The turret of a small robot arm turns on an upright reducer and holds the shoulder joint. Datum: the reducer's output face, on its axis.

- Output: 66 mm boss, eight M8 on 46 mm, a 5 mm dowel on 54 mm, a 28 mm cable pipe through the middle. The fixed housing around it rises 3 mm above the datum outside an 86 mm bore.
- Shoulder axis: 50 forward, 170 up. The upper arm's hub is 110 wide with 58 radius.
- Shoulder reducer on a face 74 to one side: 86 pilot, eight M5 on 98. Bearing trunnion on a face 74 to the other: 65.6 spigot, four M5 on 77. On the same face a cable clamp, 63 from the shoulder axis toward the motor: two M4, 32 apart.
- Shoulder motor: 60 square, 98 long, 122.1 from the shoulder axis by belt. It hangs from a plate on the reducer's side, with three M5 at corners of a 78 × 44 rectangle about the motor's axis.
- A 10 mm stop pin points down in front, at radius 61.5, to 6 below the datum. It runs in a groove in the housing's top, 16 wide and 10 deep.
- Peak torques: 178 N m turning, 204 N m at the shoulder.
- Sealed side covers; coolant mist. 60 a year.

I need a fork with a closed room under it for the motor. At 60 a year that is a sand casting in A356, painted, with its working faces milled.

The cheeks are 16 mm thick and 116 mm apart, so the hub has 3 mm on each side. The motor lies across the room below the hub. Its 64 mm windows go through both cheeks, and in the mould they carry the core. The roof is 5 mm.

On the output, a 9 mm web takes the M8 screws. Each sees 178 / (8 × 0.023) = 970 N at peak torque. A 62 mm hole in the roof lets the key and the cable pipe in from above, and is plugged later. The boss reaches 3 mm below the datum inside the housing's bore, to take the reducer's boss as a pilot.

It is cast on its side. A low rib, 48 mm wide, on the floor lets the heavy belt cheek feed the boss as it freezes. Both cheek faces have six M4 threads for the covers.

The part in CadQuery (millimetres):

```python
"""Turret. The origin lies on the turning axis (J1), 160 below the reducer's output face; x points forward, and J2 is the shoulder."""

import math
import cadquery as cq

CLEAR = {3: 3.4, 4: 4.5, 5: 5.5, 6: 6.6, 8: 9, 10: 11}  # clearance holes
PITCH = {3: 0.5, 4: 0.7, 5: 0.8, 6: 1, 8: 1.25, 10: 1.5, 12: 1, 16: 2}  # coarse, but for M12
LEAD = 0.5  # lead-in chamfers
TIGHT = 0.02
SHOULDER_OUT = 50
SHOULDER_UP = 330
WALL = 5  # of the castings
SIZE25 = {"body": 86, "long": 22, "ring": 98, "count": 8, "screw": 5, "out": 66, "out_ring": 46, "out_count": 8, "out_screw": 8, "pin_ring": 54}
OUTPUT_PIN = 5  # it is pressed into a link on the bench, clocks it on its reducer, and takes the torque if the screws slip
PILOT_DEPTH = 3  # of an output boss in its link
MOTOR400 = {"square": 60}
BELT5M = {"pitch": 5, "small": 22, "large": 34}
BELT_LENGTH = {"J1": 305, "J2": 385, "J3": 535, "J4": 174, "J5": 315}
PLATE60 = {"spots": [(39, 22), (39, -22), (-39, 22)], "screw": 5}
FORK2 = {"reducer": SIZE25, "gap": 58, "seat": 74, "pilot": 66, "ring": 77, "screw": 5}


def centres(belt, joint):
    """The centre distance that a stock belt gives."""
    straight = BELT_LENGTH[joint] - belt["pitch"] * (belt["small"] + belt["large"]) / 2
    step = belt["pitch"] * (belt["large"] - belt["small"]) / math.pi
    return (straight + math.sqrt(straight**2 - 2 * step**2)) / 4


CARRIER_TOP = 163
J1_SEAT = 138
J1_WEB = 9
STOP_PIN = (10, 24)
STOP_RADIUS = 61.5
STOP_GROOVE = (16, 10)
J1_PIPE = (28, 25)
TURRET_BOTTOM, TURRET_FLOOR, TURRET_ROOF, ROOF_HOLE = 166, 175, 259, 62
FEED_RIB = (48, 5)  # on the floor, wide and high: through it the belt cheek feeds the J1 boss as the casting freezes
TURRET_SIDE = [(62, 188, 20), (160, 232, -78), (SHOULDER_OUT, SHOULDER_UP, 66), (-52, 188, 20)]
J2_MOTOR_X = -5
J2_MOTOR = (J2_MOTOR_X, SHOULDER_UP - math.sqrt(centres(BELT5M, "J2") ** 2 - (SHOULDER_OUT - J2_MOTOR_X) ** 2))
TURRET_SCREWS = [(-54, 176), (62, 176), (76, 250), (108, 349), (33, 388.5), (-31, 283)]
COVER2 = {"fork": FORK2, "axis": (SHOULDER_OUT, SHOULDER_UP), "screws": TURRET_SCREWS, "size": 4, "clamp": (63, 66)}
CLAMP_SCREWS = 32
Y, DOWN = (0, 1, 0), (0, 0, -1)


def facing(way, *point):
    """A workplane on a face: its z points out of the face."""
    return cq.Workplane(cq.Plane(point, (1, 0, 0), way))


def side(y):
    return cq.Workplane("XZ", origin=(0, y, 0))


def outline(place, circles, inset=0.0):
    """Arcs about (x, y, radius), counter-clockwise, joined by their tangents; a negative radius is a hollow."""
    circles = [(x, y, r - inset) for x, y, r in circles]
    normals = [math.atan2(v - y, u - x) - math.acos((r - s) / math.hypot(u - x, v - y))
               for (x, y, r), (u, v, s) in zip(circles, circles[1:] + circles[:1])]
    for k, (x, y, radius) in enumerate(circles):
        come, go = normals[k - 1], normals[k]
        sweep = (go - come) % math.tau if radius > 0 else -((come - go) % math.tau)
        start, middle, end = [(x + radius * math.cos(a), y + radius * math.sin(a)) for a in (come, come + sweep / 2, go)]
        place = place.lineTo(*start) if k else place.moveTo(*start)
        place = place.threePointArc(middle, end)
    return place.close()


def oblong(across, along, radius, x=0.0, y=0.0):
    """A rounded rectangle, as circles for outline."""
    return [(x + u * (across / 2 - radius), y + v * (along / 2 - radius), radius) for u, v in ((1, -1), (1, 1), (-1, 1), (-1, -1))]


def swell(circles, stations):
    """A loft through one outline, drawn in by (level, inset)."""
    wires = [outline(side(level), circles, inset).val() for level, inset in stations]
    return cq.Workplane(obj=cq.Solid.makeLoft(wires))


def cut_turned(body, place, spots, profile):
    """Cuts a profile of (radius, z), revolved about each spot's z."""
    tool = cq.Workplane("XZ").polyline(profile).close().revolve(360, (0, 0, 0), (0, 1, 0)).val()
    return body.copyWorkplane(place).pushPoints(spots).cutEach(lambda spot: tool.moved(spot), True)


def tap(body, place, spots, size, depth):
    """A blind thread, with the tap drill's hole below it."""
    core, below = (size - PITCH[size]) / 2, depth + 2 * PITCH[size]
    profile = [(0, 0), (size / 2, 0), (size / 2, -depth), (core, -depth), (core, -below), (0, -below - 0.6 * core)]
    return cut_turned(body, place, spots, profile)


def seat(body, place, diameter, depth):
    """A fitting bore with its lead-in."""
    r = diameter / 2
    return cut_turned(body, place, [(0, 0)], [(0, 0), (r + LEAD, 0), (r, -LEAD), (r, -depth), (0, -depth)])


def drill_ring(body, place, across, count, diameter, depth):
    return body.copyWorkplane(place).polarArray(across / 2, 180 / count, 360, count).hole(diameter, depth)


def drive_side(fork, x, z=0.0):
    return facing(Y, x, fork["seat"], z)


def cable_side(fork, x, z=0.0):
    return facing((0, -1, 0), x, -fork["seat"], z)


def machine_cheeks(body, cover, plate_at, plate):
    """The fork of a joint: reducer on the +y cheek, trunnion and cable clamp on the other, motor plate and both covers."""
    fork, (x, z), screws, size = cover["fork"], cover["axis"], cover["screws"], cover["size"]
    reducer, thick = fork["reducer"], fork["seat"] - fork["gap"] + 2
    drive, cable = drive_side(fork, x, z), cable_side(fork, x, z)
    body = seat(body, drive, reducer["body"], thick)
    body = drill_ring(body, drive, reducer["ring"], reducer["count"], reducer["screw"], thick)
    body = seat(body, cable, fork["pilot"], thick)
    body = drill_ring(body, cable, fork["ring"], 4, fork["screw"], thick)
    body = tap(body, plate_at, plate["spots"], plate["screw"], plate["screw"] + 3.5)
    out, turn = cover["clamp"]
    clamp = cable.transformed(rotate=(0, 0, turn))
    body = tap(body, clamp, [(-out, CLAMP_SCREWS / 2), (-out, -CLAMP_SCREWS / 2)], 4, 6.5)
    body = tap(body, drive_side(fork, 0), [(u, -v) for u, v in screws], size, 2.5 * size - 0.5)
    return tap(body, cable_side(fork, 0), screws, size, 2.5 * size - 0.5)


def window(x, z, square, ys):
    """A motor's way in, which is also a core print."""
    return outline(side(max(ys)), oblong(square + 4, square + 4, 7, x, z)).extrude(abs(ys[1] - ys[0]))


J1_OUTPUT = J1_SEAT + SIZE25["long"]
TURRET_BODY = [(85, 160, 14), (24, TURRET_ROOF - 18, 18), (-34, TURRET_ROOF - 22, 22), (-58, TURRET_ROOF - 13, 6), (-70, 190, 30), (-70, 160, 30)]
TURRET_ROOM = [(58, TURRET_FLOOR + 12, 12), (22, TURRET_ROOF - WALL - 12, 12), (-29, TURRET_ROOF - WALL - 12, 12), (-41, 240, 8),
               (-55, TURRET_FLOOR + 12, 12)]


def turret_skin():
    gap, face = FORK2["gap"], FORK2["seat"]
    skin = swell(TURRET_SIDE, [(-face, 0), (-gap, -2.5), (-30, -6), (0, -7.5), (30, -6), (gap, -2.5), (face, 0)])
    bottom = [(0, TURRET_BOTTOM - 1.5), (80, TURRET_BOTTOM + 0.5), (80, 140), (-80, 140), (-80, TURRET_BOTTOM + 0.5)]
    below = cq.Workplane("YZ", origin=(-100, 0, 0)).polyline(bottom).close().extrude(200)
    boss = cq.Workplane("XY", origin=(0, 0, J1_OUTPUT - PILOT_DEPTH)).circle((SIZE25["out"] + 12) / 2).extrude(12)
    return skin.cut(below).union(boss)


def turret_gap():
    """Between the cheeks, above the motor's room."""
    gap = cq.Workplane("XY", origin=(0, 0, 176)).box(300, 2 * FORK2["gap"], 420 - 176, centered=(True, True, False))
    return gap.cut(outline(side(100), TURRET_BODY).extrude(200))


def turret_core():
    gap, face = FORK2["gap"], FORK2["seat"]
    room = outline(side(gap + 2), TURRET_ROOM).extrude(2 * gap + 4)
    half, high = FEED_RIB[0] / 2, FEED_RIB[1]
    flank = [(half + high, TURRET_FLOOR), (half, TURRET_FLOOR + high)]
    rib = side(gap + 2).polyline(flank + [(-x, z) for x, z in flank[::-1]]).close().extrude(gap + 2)
    hole = cq.Workplane("XY", origin=(0, 0, J1_OUTPUT + J1_WEB)).circle(ROOF_HOLE / 2).extrude(TURRET_ROOF - J1_OUTPUT)
    return room.cut(rib).union(hole).union(window(*J2_MOTOR, MOTOR400["square"], (-face - 1, face + 1)))


def make_turret():
    body = turret_skin().cut(turret_gap()).cut(turret_core())
    body = machine_cheeks(body, COVER2, drive_side(FORK2, *J2_MOTOR), PLATE60)
    output = facing(DOWN, 0, 0, J1_OUTPUT)
    body = seat(body, facing(DOWN, 0, 0, J1_OUTPUT - PILOT_DEPTH), SIZE25["out"], PILOT_DEPTH)
    body = drill_ring(body, output, SIZE25["out_ring"], SIZE25["out_count"], CLEAR[SIZE25["out_screw"]], J1_WEB)
    body = body.copyWorkplane(output).pushPoints([(SIZE25["pin_ring"] / 2, 0)]).hole(OUTPUT_PIN - TIGHT, J1_WEB)
    body = body.copyWorkplane(output).pushPoints([(0, 0)]).hole(J1_PIPE[0], J1_WEB)
    stop = facing(DOWN, 0, 0, CARRIER_TOP - STOP_GROOVE[1] + 1)
    return body.copyWorkplane(stop).pushPoints([(STOP_RADIUS, 0)]).hole(STOP_PIN[0] - TIGHT, STOP_PIN[1] + 4)


result = make_turret()
```
